Two ring magnets on a motor shaft, one for speed and one for commutation, need a common carrier. Zero is the shaft shoulder it rests on, rearward positive.

- Shaft: 15.98 mm, 21 long, with a flat 0.5 deep and 6 long, centred at 11.5.
- Speed magnet: 40 outside, 26 bore, from 0 to 8.
- Commutation magnet: same diameters, from 16 to 20, with a 1 mm steel screen (bore 26.2) in front of it.
- Both magnets have a flat in the bore, 12.05 from the axis, that marks a pole. Both must line up with the shaft's flat.

The stator round the speed magnet has a 41 bore and slides on from behind afterwards. Speed reaches 3,000 rpm; torque is negligible. Dry and warm. 2,500 a year.

Angle matters here, not strength. One turned piece with all its flats on the same side brings both magnets into line with the shaft. Free-cutting steel 11SMnPb30 turns quickly, and blackening is enough in a dry space.

A 32 mm collar, 7 long, separates the magnets and gives each side a shoulder. The seats on both sides are 25.9, which leaves 0.05 all round for glue, and are flattened at 12 from the axis.

An M4 thread runs radially through the collar at 11.5, in line with those flats. Its set screw lands on the shaft's flat, so it fixes hub and angle together. The collar gives it 8 mm of thread and stays well inside the stator's 41 bore.

CAD program (CadQuery, mm):

```python
"""Tacho hub."""

import cadquery as cq

LEAD_IN = 0.5
GLUE_LINE = 0.05
HUB_SEAT_D = 26
HUB_COLLAR_D = 32
HUB_BORE = 16
TACHO_MAGNET_L, HUB_COLLAR_L, SCREEN_T, POSITION_MAGNET_L = 8, 7, 1, 4
HUB_L = TACHO_MAGNET_L + HUB_COLLAR_L + SCREEN_T + POSITION_MAGNET_L
HUB_SCREW_Z = TACHO_MAGNET_L + HUB_COLLAR_L / 2
HUB_FLAT_R = 12  # both ring magnets are magnetised to the flat of their bore

HUB_SEATS = [(0, TACHO_MAGNET_L), (TACHO_MAGNET_L + HUB_COLLAR_L, HUB_L)]

collar = (
    cq.Workplane("XY", origin=(0, 0, TACHO_MAGNET_L))
    .circle(HUB_COLLAR_D / 2)
    .extrude(HUB_COLLAR_L)
)
part = (
    cq.Workplane("XY")
    .circle(HUB_SEAT_D / 2 - GLUE_LINE)
    .extrude(HUB_L)
    .union(collar)
    .faces(">Z")
    .workplane(origin=(0, 0, HUB_L))
    .hole(HUB_BORE)
    .faces("<Z or >Z")
    .edges()
    .chamfer(LEAD_IN)
)

screw_hole = (
    cq.Workplane("YZ", origin=(HUB_COLLAR_D / 2, 0, HUB_SCREW_Z))
    .circle(4 / 2)
    .extrude(-10)
)
part = part.cut(screw_hole)

for start, end in HUB_SEATS:
    flat = (
        cq.Workplane("XY")
        .box(2, HUB_SEAT_D, end - start, centered=(False, True, False))
        .translate((HUB_FLAT_R, 0, start))
    )
    part = part.cut(flat)

result = part
```
